One hand must open this instrument's lid with less than 20 N at the front edge, and the lid must stay wherever it is left, up to 105°. Take x from the centreline, y forward from the back, z up from the bench.

- Hinges: two, with 1.7 N m of friction each, axis at y −4, z 254. Their leaves bear on the plane y 2, with M4 screws at x ±109.25 and ±127.75, z 268.5.
- Case below: 360 wide, side walls up to z 276.5, their upper front corners rounded to 37.5, front at y 415.5. Rear wall's top z 260, front panel's top z 222.
- Interlock magnet: 40 wide, 28 deep, 10 high, fixed behind the lid's front at x −10, z 226–236. A switch below it cuts the lasers.
- Room: 420 wide, 480 deep, 310 high when closed.

The lid is wiped with 70% ethanol. Quantity: 400 a year.

Weight decides this part. The hinges hold 3.4 N m, and the lid's centre lies 0.22 m from their axis, so anything above 1.6 kg would sink. In 2.5 mm aluminium 5052-H32 it weighs 375 × 470 × 2.5 mm³ × 2.68 g/cm³ = 1.2 kg and pulls with 2.6 N m. Lifting then takes (2.6 + 3.4)/0.42 = 14 N. Steel of that thickness would weigh 3.5 kg and fall shut.

The sheet is laser-cut, bent and powder-coated. At the back it folds down into a flange on the plane y 2, where the hinge leaves bear. Reliefs of 2.5 mm free the ends of that bend. The four holes for pressed-in nuts end 2.8 mm below it, so they are drilled after bending, to keep them round.

The front curves down with a 40 mm outside radius, following the case's corners. Below the curve 16 mm stays flat, enough for the 10 mm high magnet. The lid overhangs the case by 7.5 mm at each side.

The model, in CadQuery:

```python
"""Lid."""

import cadquery as cq

WIDTH, DEPTH, TOP = 375, 419, 279
BACK = 2
LID_T, NOSE, BROW = 2.5, 40, 222  # lid's sheet and front curve, top of the front panel
RIM = TOP - LID_T
FLANGE_X, WALL_HALF, WALL_TOP = 163, 160.5, 260
HINGE_XS = (-118.5, 118.5)
HINGE_Z = 254
HINGE_PITCH = (18.5, 29)
CLINCH = {4: (5.4, 7.9), 5: (6.4, 8.7)}  # shank, body

HINGE_HIGH = [(x + dx, HINGE_Z + HINGE_PITCH[1] / 2) for x in HINGE_XS for dx in (-HINGE_PITCH[0] / 2, HINGE_PITCH[0] / 2)]

front, relief = DEPTH - LID_T, BACK + 3 * LID_T
bend = 2 * LID_T  # outside radius of the flange's bend

lid = (
    cq.Workplane("YZ")
    .moveTo(1, TOP)
    .lineTo(DEPTH - NOSE, TOP)
    .tangentArcPoint((DEPTH, TOP - NOSE), relative=False)
    .lineTo(DEPTH, BROW + 1)
    .lineTo(front, BROW + 1)
    .lineTo(front, TOP - NOSE)
    .tangentArcPoint((DEPTH - NOSE, RIM), relative=False)
    .lineTo(1, RIM)
    .close()
    .extrude(WIDTH / 2, both=True)
    .edges("|Y").edges("<Z").fillet(5)  # front corners
)

# reliefs beside the flange
lid = lid.cut(cq.Workplane("XY", origin=(0, 0, TOP)).box(2 * FLANGE_X, 2 * relief, 2 * LID_T + 1))

flange = (
    cq.Workplane("YZ")
    .moveTo(relief, TOP)
    .lineTo(BACK + bend, TOP)
    .tangentArcPoint((BACK, TOP - bend), relative=False)
    .lineTo(BACK, WALL_TOP + 1)
    .lineTo(BACK + LID_T, WALL_TOP + 1)
    .lineTo(BACK + LID_T, TOP - bend)
    .tangentArcPoint((BACK + bend, RIM), relative=False)
    .lineTo(relief, RIM)
    .close()
    .extrude(WALL_HALF, both=True)
)
lid = lid.union(flange)

holes = (
    cq.Workplane("XZ", origin=(0, BACK, 0))
    .pushPoints(HINGE_HIGH)
    .circle(CLINCH[4][0] / 2)
    .extrude(-LID_T)
)
result = lid.cut(holes)
```
